- Keeps a floating cushion seal in its pocket at the end of a pneumatic cylinder.
- Datum: the piston's stop face. From it, an aluminium seat of 16.5 H7 goes 2.7 mm deep to a shoulder; beyond lies the seal's 15.8 mm pocket.
- The seal is 15.3 mm outside and is pushed against this part by up to 80 N at 10 bar.
- An 11.5 mm cushion sleeve passes through the middle, and air must flow round it.
- A bumper lands on the stop face; this part must not take the blow.
- It is never removed. -10 to 60 °C; 3,000 a year.

A plain pressed ring does this without a thread or groove. It is turned from free-cutting steel bar, parted off, tumbled and zinc-plated.

The outside is 16.56 h7, at least 0.024 mm tight in the seat. Aluminium outgrows steel by about 0.008 mm on this diameter between 20 and 60 °C, so some 0.016 mm of grip is left at the worst limits. That presses with about 18 MPa on the 88 mm² behind the taper and, at a friction of 0.1, holds about 160 N, twice the 80 N. Whether it does so at 60 °C is to be tested. An outside of 16.55 h7 would keep only 0.006 mm, which holds some 60 N.

The 13.5 mm bore leaves 1 mm round the sleeve for air and still overlaps the seal by 0.9 mm all round. At 2.5 mm thick, the ring rests on the shoulder 0.2 mm below the stop face, out of the bumper's way. The leading end tapers by 0.5 mm in diameter over 0.8 mm, so it enters the seat without shaving it.

The model, in CadQuery:

```python
"""Seal retainer. Its outer face is on z = 0, 0.2 mm below the stop face; z runs into the seat."""

import cadquery as cq

PRESS = 0.06  # oversize of the ring on its seat
CHAMBER_D = 13.5
RING_D, RING_L, RING_LEAD = 16.5, 2.5, 0.8  # seal retainer


def half_section(*points):
    """The half section of a round piece, from (diameter, z) corners."""
    return cq.Workplane("XZ").polyline([(d / 2, z) for d, z in points]).close()


RING_OUTSIDE = [(RING_D + PRESS - 0.5, RING_L), (RING_D + PRESS, RING_L - RING_LEAD), (RING_D + PRESS, 0)]

retainer = half_section((CHAMBER_D, RING_L), *RING_OUTSIDE, (CHAMBER_D, 0)).revolve(360, (0, 0, 0), (0, 1, 0))

result = retainer
```
